- A shelf that is also the lid of a 400 mm square aluminium box on wheels.
- Finished workpieces lie on it and must not be marked. Users drill their own holes in it.
- Support: the box's top edge, with a 20 mm ledge along most of each side.
- Datum: the box's centre. M12 studs rise at (±180, ±180) mm, 50 mm above the box.
- Round each stud a steel sleeve, 16 mm outside and as long as the shelf is thick, takes the nut's force. A 24 mm washer lies on top.
- Washer and nut need 13.3 mm of stud, and the post above needs at least 15 mm.
- Load: a light case.
- Indoors, 10 to 30 °C. 5 a year.

Bare metal would mark the workpieces and is harder to drill by hand. HDPE suits both needs, but it creeps under load and grows much more than the aluminium below.

The sleeves deal with the creep. For the growth I make the stud holes 17 mm, which leaves 0.5 mm all round. Each stud is 255 mm from the centre, so a 10 K change moves the plastic by about 255 × 0.00013 × 10 = 0.33 mm against the frame. The 24 mm washers still cover the holes.

The studs leave almost 22 mm for the shelf; 18 mm plate fits and is stiff enough with support on all sides. It is routed to 400 × 400 mm, flush with the box, with 2 mm corner radii and a 0.5 mm chamfer round the upper edge. There are no other holes, so the box stays closed.

CAD program (CadQuery, mm):

```python
"""Lower deck."""

import cadquery as cq

EDGE = 0.5
SIDE = 400
DECK_T, DECK_R = 18, 2
POST_AT = 180
SLEEVE_HOLE = 17


def grid_of(length, width):
    return [(x * length / 2, y * width / 2) for x in (-1, 1) for y in (-1, 1)]


POSTS = grid_of(2 * POST_AT, 2 * POST_AT)

deck = (
    cq.Workplane("XY")
    .rect(SIDE, SIDE)
    .extrude(-DECK_T)
    .edges("|Z")
    .fillet(DECK_R)
    .faces(">Z")
    .edges()
    .chamfer(EDGE)
    .faces(">Z")
    .workplane(origin=(0, 0, 0))
    .pushPoints(POSTS)
    .hole(SLEEVE_HOLE)
)

result = deck
```
